- Clamps the fence of a spindle moulder to its table. Two are used, set by hand without a spanner several times a day.
- Datum: table top. The table has M12 threads, 28 mm deep.
- The fence's clamping face is 124 mm up, with a 2.5 mm washer of 24 mm diameter on it. The fence's top beside it is at 122 mm.
- The shank passes through a 13 mm wide slot, 101 to 124 mm up. The fence slides 55 mm along it, and the shank is its end stop.
- A tommy bar of 8 mm is pressed through the head and reaches 58 mm from the axis. Fingers need room under it.
- For large tools the screw is taken out and moved to another hole.
- Load: about 2 kN of clamping force.
- Wood dust, indoors. 2,400 a year.

This is a long round part with one cross hole, so it is turned from free-cutting steel bar, with the far end held on a centre. The cross hole is then reamed in a jig and the part zinc plated.

- **Shank 12 x 150 mm.** Fence and washer take 126.5 mm, which leaves 23.5 mm in the table's 28 mm thread. It can't bottom before it clamps.
- **Thread only on the last 30 mm.** It ends 6.5 mm above the table, so the fence slides and stops against plain shank.
- **Head 22 x 35 mm.** It bears on the 24 mm washer. The bar's hole is 26 mm up, which leaves 26.5 mm under the bar for fingers.
- **Hand force.** With a usual torque factor of 0.2, 2000 N x 12 mm x 0.2 is 4.8 N m, or 83 N at the end of the bar.
- **Strength.** On the thread's core of 76 mm², 2 kN gives 26 N/mm², so no stronger steel is needed.

The part in build123d (millimetres):

```python
"""Fence clamp screw. Origin: on the axis, under the head, 126.5 mm above the table top when clamped; the shank points down."""

import math
from build123d import *

UP = (0, 0, 1)
RIGHT = (1, 0, 0)
BACK = (0, 1, 0)
FRONT = (0, -1, 0)
CUT = Mode.SUBTRACT
CENTRE_D = 5  # centre holes in shafts
CLAMP_L = 150
CLAMP_HEAD = (22, 35)
TOMMY_Z = 26
TOMMY_D = 8


def facing(place, way):
    """The plane through a place that looks one way. Looking FRONT its axes are x and z; looking RIGHT, y and z."""
    return Plane(origin=place, x_dir=BACK if way[0] else RIGHT, z_dir=way)


def sketch(plane, outline):
    """A face through corners (u, v), or (u, v, radius)."""
    with BuildSketch(plane) as face:
        Polygon(*[p[:2] for p in outline], align=None)
        for u, v, r in (p for p in outline if len(p) == 3 and p[2]):
            fillet(face.vertices().sort_by_distance((u, v, 0))[0], r)
    return face.sketch


def rods(d, places, way, length, mode=Mode.ADD):
    with Locations(*[Plane(origin=p, z_dir=way) for p in places]):
        Cylinder(d / 2, length, align=(Align.CENTER, Align.CENTER, Align.MIN), mode=mode)


def drill(d, places, way, depth):
    rods(d, places, way, depth, CUT)


def lathe(profile, mode=Mode.ADD, centre=(0, 0)):
    """A half section (r, z) turned about z."""
    revolve(sketch(facing((*centre, 0), FRONT), profile), Axis((*centre, 0), UP), mode=mode)


def stepped(steps, z=0, edge=0.5):
    """A shaft of (diameter, length) steps, with its outer corners chamfered."""
    radii, profile = [0, *(d / 2 for d, _ in steps), 0], [(0, z)]
    for (_, length), before, r, after in zip(steps, radii, radii[1:], radii[2:]):
        profile += [(r - edge, z), (r, z + edge)] if r - before > edge else [(r, z)]
        z += length
        profile += [(r, z - edge), (r - edge, z)] if r - after > edge else [(r, z)]
    lathe([*profile, (0, z)])


def centre_hole(z, way, mouth=CENTRE_D):
    """A 60 degree centre in the end at z, for turning and grinding."""
    lathe([(0, z), (mouth / 2, z), (0, z + way[2] * mouth / 2 / math.tan(math.radians(30)))], CUT)


with BuildPart() as clamp:
    stepped([(12, CLAMP_L), CLAMP_HEAD], -CLAMP_L, 1)
    drill(TOMMY_D, [(-CLAMP_HEAD[0] / 2, 0, TOMMY_Z)], RIGHT, CLAMP_HEAD[0])
    centre_hole(-CLAMP_L, UP)

result = clamp.part
```
